- Piston rod of a grapple's clamping cylinder, two per grapple: 1,000 a year.
- Datum: the piston's face on the rod side; distances positive towards the rod pin.
- Piston: from -28 to 0, bore 23 mm with 1 mm chamfers. It is held by an M22 × 1.5 lock nut, 22 mm high. A 20 × 2 mm O-ring seals it to the rod.
- Gland: bore 31.9 mm, with a U-cup and wiper for a 31.75 mm rod.
- Cross tube for the rod pin: pin axis at 347, with a milled flat at 324 to which the rod is welded.
- Load: 63 kN in push, with 653 mm between the cylinder's pins at full stroke; 30 kN in pull.
- The exposed length works in mud and grit, so it must resist wear and rust.

Push decides the diameter. Taken as a plain 31.75 mm bar over the full 653 mm, the rod buckles at π² × 210,000 × 49,900 / 653² = 242 kN, nearly four times the load.

I use bright drawn C45, turned at the ends. The shank is ground under size, hard chromed and polished for the seals. C45 can crack beside a weld, so the rod is preheated, and an 8 mm bevel makes the groove for the cross tube.

At the piston end the rod steps down to a 22.95 mm seat. The shoulder takes the push. After both chamfers it has about 223 mm² of contact, so 62.7 kN gives 281 MPa. A groove in the seat holds the O-ring.

The M22 × 1.5 stud ends in a 3 mm relief of 19.8 mm diameter. That is the weakest section in pull, with 30 kN / 308 mm² = 97 MPa.

The part in CadQuery (millimetres):

```python
"""Rod, with z = 0 at the stud's free end and z towards the rod pin; the brief's datum is at z = 52."""

import cadquery as cq

ROD_D = 31.75
RETRACTED = 450
FLAT_AT = 23
ROD_BEVEL = 8
CAP_L = 28
STUD_D, STUD_L, SEAT_D, SEAT_L, ROD_EDGE = 22, 26, 22.95, 26, 0.8
RELIEF_W = 3
RELIEF_DEPTH = 1.1
ROD_RING = (37, 2.8, 20)
ROD_L = RETRACTED - 2 * FLAT_AT - CAP_L


def ring(start, width, one_d, other_d):
    """A groove's room, to be cut from the rod."""
    return (
        cq.Workplane("XY", origin=(0, 0, start))
        .circle(max(one_d, other_d) / 2)
        .circle(min(one_d, other_d) / 2)
        .extrude(width)
    )


stud = (
    cq.Workplane("XY")
    .circle(STUD_D / 2)
    .extrude(STUD_L)
    .faces("<Z").edges().chamfer(ROD_EDGE)
)
seat = (
    cq.Workplane("XY", origin=(0, 0, STUD_L))
    .circle(SEAT_D / 2)
    .extrude(SEAT_L)
    .faces("<Z").edges().chamfer(ROD_EDGE)
)
rod = (
    cq.Workplane("XY", origin=(0, 0, STUD_L + SEAT_L))
    .circle(ROD_D / 2)
    .extrude(ROD_L - STUD_L - SEAT_L)
    .faces("<Z").edges().chamfer(ROD_EDGE)
    .faces(">Z").edges().chamfer(ROD_BEVEL)
    .union(seat)
    .union(stud)
    .cut(ring(STUD_L - RELIEF_W, RELIEF_W, STUD_D - 2 * RELIEF_DEPTH, ROD_D))
    .cut(ring(*ROD_RING, ROD_D))
)

result = rod
```
